A vacuum drying oven needs two connections through its chamber's rear wall: one for the pump, one for gauge and air vent. Both use this part, 2,400 a year.

Measure from the wall's inner face. The wall is 3 mm stainless 304 with a hole of Ø20.2. Inside, a shelf with loose powder ends 12 mm in front of the wall, level with the pump connection. Neither pumping down nor letting air in may blow at that powder.

Outside, a bought compression fitting is screwed in: G1/4, thread 10 long, sealed by a copper ring 14 × 18 × 1.5. The line behind it has a bore of 8 mm for the pump, which draws 2 L/s or more.

The joint must hold 150 Pa with the pump off, at a chamber temperature of up to 250 °C, and stand solvent vapours.

An open pipe end would draw or blow straight at the shelf. So I close the nose and let the air through a Ø6 cross hole, which opens on two opposite sides. Together the openings have 2 × 28.3 = 57 mm², more than the 50 mm² of the Ø8 bore, so they don't throttle the pump.

The nose stands 9 mm into the chamber, which leaves 3 mm to the shelf. The cross hole begins 0.5 mm from the wall.

It is turned from 304 bar, to be welded to the wall without a second metal, and passivated. The body is Ø20. A Ø24 collar stops against the wall's outside and so sets the depth for welding. A tight seam on the inside won't do: a fillet there needs about 2 mm of the body, and the cross hole leaves 0.5 mm, so the seam would run into both openings. So I have the stub welded outside, with a 2 mm fillet all round the collar, whose edge is 3 mm high. The model shows the stub as turned, before welding. The 0.1 mm gap that stays open round the body holds 19 mm³ of air, which adds only 0.04 Pa in the 53-litre chamber.

The outer end is 20 mm from the wall's inner face. Its thread is 13 mm deep, so the fitting meets the copper ring before it runs out of thread. The end face is Ø19 inside its chamfer and carries the whole ring.

The model, in FreeCAD:

```python
"""Pipe stub. Its closed nose draws from the sides, so that powder stays on the shelves."""

import math
import FreeCAD as App
import Part
from FreeCAD import Vector

WALL = 3
STUB_D = 20
STUB_NOSE = 9
STUB_L = 20
STUB_COLLAR, STUB_BORE, STUB_FLOOR, STUB_WINDOW, STUB_WINDOW_Z = 24, 8, -6, 6, -3.5
PORT_DEPTHS = (13, 15.5)
G14 = 13.157
TAP_DRILL, DRILL_POINT = {4: 3.3, 5: 4.2, 8: 6.8, G14: 11.8}, 140
BACK = Vector(0, 1, 0)
UP = Vector(0, 0, 1)


def half_section(*points):
    """Radius and height of a round piece's corners, to revolve about z."""
    corners = [Vector(r, 0, z) for r, z in points]
    return Part.Face(Part.makePolygon(corners + corners[:1]))


def drilled_hole(d, depth):
    """What a drill takes out below z = 0, with its point."""
    half = half_section((0, -depth - d / 2 / math.tan(math.radians(DRILL_POINT / 2))), (d / 2, -depth), (d / 2, 0), (0, 0))
    return half.revolve(Vector(0, 0, 0), UP, 360)


def tapped_hole(d, depths):
    thread = Part.makeCylinder(d / 2, depths[0], Vector(0, 0, -depths[0]))
    return drilled_hole(TAP_DRILL[d], depths[1]).fuse(thread).removeSplitter()


def make_port(start, end):
    """Boss that is welded to the rear wall from outside, all round its collar, with a G1/4 thread and a face for a copper ring."""
    r, collar = STUB_D / 2, STUB_COLLAR / 2
    half = half_section((0, start), (r - 1, start), (r, start + 1), (r, WALL), (collar, WALL), (collar, WALL + 3), (r, WALL + 5),
                        (r, end - 0.5), (r - 0.5, end), (0, end))
    port = half.revolve(Vector(0, 0, 0), UP, 360)
    return port.cut(tapped_hole(G14, PORT_DEPTHS).translated(Vector(0, 0, end)))


stub = make_port(-STUB_NOSE, STUB_L)
stub = stub.cut(drilled_hole(STUB_BORE, STUB_L - STUB_FLOOR).translated(Vector(0, 0, STUB_L)))
stub = stub.cut(Part.makeCylinder(STUB_WINDOW / 2, 2 * STUB_D, Vector(0, -STUB_D, STUB_WINDOW_Z), BACK))

result = stub.removeSplitter()
Part.show(result)
```
